- Holds a light bar behind a window in the right front of a vehicle's plastic hood.
- Datum: vehicle's middle plane and the ground. Seen from the front, the window's corners (sideways, height) are (178, 880), (298, 917), (280, 832) and (202, 833) mm, with 6 mm radii.
- The hood's skin is 3 mm thick. It turns back 6.5° toward the side and leans back 3.4° toward the top. The window is cut through it straight to the rear, rising 3°, and so not square to the skin.
- The lamp is 92 × 14 mm and 27.5 mm deep, self-adhesive, with a lead at its back. Its centreline runs parallel to the window's upper edge, 12 mm below it.
- The housing goes in from inside the hood.
- Rain, washing, sun and vibration; no other load.
- 200 a year.

The window has four unequal sides in a skewed face, and only 200 are needed a year. A mould would cost more than it saves, so the housing is printed in PA12 powder and painted against the sun. Printing also needs no draft, so the walls stand square to the skin, all but the inside of the lower one.

It is a tray 30 mm deep with 2.5 mm walls and floor; only the lower wall is thicker. That leaves 27.5 mm inside, and the lamp's front comes level with the skin's inner face. The rim runs on through the window for 3 mm, flush with the outside, with a gap of 1 mm along the sides for tolerance. Since the window is not cut square to the skin, the gap narrows to 0.5 mm at the inner face, on the side toward the vehicle's middle. In the corners, where the rim is rounder than the window, it opens to as much as 3 mm.

A flange reaches 7 mm past the window's edge behind the skin, and about 5 mm at the sharpest corner. It gives the adhesive its area and stops water at the gap. An 8 mm hole in the floor, behind the lamp, passes the lead.

The skin leans back, so a lower wall square to it would fall 3.4° toward the floor and hold water 1.8 mm deep there. The lower wall is therefore 3 mm thick at the rim's front and 6 mm at the floor. Its inside falls about 2° toward the outside, and water runs out over the rim.

CAD program (FreeCAD, mm):

```python
"""Right lamp housing. Its origin is the middle of the window's upper edge, on the skin's inner face; x runs along that edge toward the vehicle's side, y down, z out through the window."""

import FreeCAD as App
import Part
from FreeCAD import Vector

DOWN = Vector(0, 0, -1)
UP = Vector(0, 0, 1)
HOOD_WALL = 3
HOOD_SEAM = 872
CHEEK_LOW = 790
NOSE_TOP, NOSE_HALF = 958, 160
NOSE_PEAK = (-662, NOSE_TOP)
NOSE_FOOT = (-672, CHEEK_LOW)
CREASE_FRONT = Vector(-638, 342, 1014)
LAMP_WINDOW, LAMP_DEPTH, LAMP_WALL, LAMP_DROP = [(178, 880), (298, 917), (280, 832), (202, 833)], 30, 2.5, 12  # y, z
LAMP_SILL = (3, 6)  # the lower wall's thickness at the rim's front and at the floor, so that water runs out


def outline(points, radius, grow, z):
    """A closed figure with round corners, grown by an offset, at height z; the points run counterclockwise."""
    arcs = []
    for i, point in enumerate(points):
        to_last = (points[i - 1] - point).normalize()
        to_next = (points[(i + 1) % len(points)] - point).normalize()
        middle = to_last + to_next
        center = point + middle * (radius / to_last.cross(to_next).Length) + Vector(0, 0, z)
        r = radius + grow
        start = center + Vector(-to_last.y, to_last.x, 0) * r
        end = center + Vector(to_next.y, -to_next.x, 0) * r
        arcs.append((start, center - middle.normalize() * r, end))
    edges = []
    for i, (start, mid, end) in enumerate(arcs):
        edges.append(Part.Arc(start, mid, end).toShape())
        edges.append(Part.LineSegment(end, arcs[(i + 1) % len(arcs)][0]).toShape())
    return Part.Face(Part.Wire(edges))


def facet(a, b, c, inside):
    """The normal of the plane through three points, facing away from a fourth."""
    normal = (b - a).cross(c - a).normalize()
    return normal if normal.dot(a - inside) > 0 else normal * -1


CHEEK = [Vector(NOSE_PEAK[0], NOSE_HALF, NOSE_TOP), CREASE_FRONT, Vector(NOSE_FOOT[0], NOSE_HALF, CHEEK_LOW)]
CHEEK_NORMAL = facet(*CHEEK, Vector(0, 0, HOOD_SEAM))


def on_cheek(y, z):
    """The point of the cheek's face that is seen at y, z."""
    normal = CHEEK_NORMAL
    return Vector((normal.dot(CHEEK[0]) - normal.y * y - normal.z * z) / normal.x, y, z)


# x along the lamp's upper edge
a, b = (on_cheek(*p) for p in LAMP_WINDOW[:2])
origin = (a + b) * 0.5
x_dir = (b - a).normalize()
y_dir = CHEEK_NORMAL.cross(x_dir)

seen = [on_cheek(*p) - origin for p in LAMP_WINDOW]
corners_seen = [Vector(p.dot(x_dir), p.dot(y_dir), 0) for p in seen]
outer, inner = corners_seen[2:]  # the window's lower corners
inward = UP.cross((inner - outer).normalize())
front, back = (inward * (1 + thick) + Vector(0, 0, z) for thick, z in zip(LAMP_SILL, (HOOD_WALL, LAMP_WALL - LAMP_DEPTH)))

room = outline(corners_seen, 8, -1 - LAMP_WALL, LAMP_WALL - LAMP_DEPTH).extrude(UP * (LAMP_DEPTH + HOOD_WALL))
sill = Part.makeBox(400, 400, 100, Vector(-200, -200, 0))
sill_normal = facet(outer + front, inner + front, outer + back, Vector(0, 0, 0))
sill.Placement = App.Placement(outer + front, App.Rotation(UP, sill_normal)) * sill.Placement
room = room.cut(sill)

flange = outline(corners_seen, 8, 7, -LAMP_WALL).extrude(UP * LAMP_WALL)
body = outline(corners_seen, 8, -1, -LAMP_DEPTH).extrude(UP * (LAMP_DEPTH + HOOD_WALL))
housing = body.fuse(flange).removeSplitter()
housing = housing.cut(room)
housing = housing.cut(Part.makeCylinder(8 / 2, LAMP_DEPTH, Vector(0, LAMP_DROP, 0), DOWN))

result = housing.removeSplitter()
Part.show(result)
```
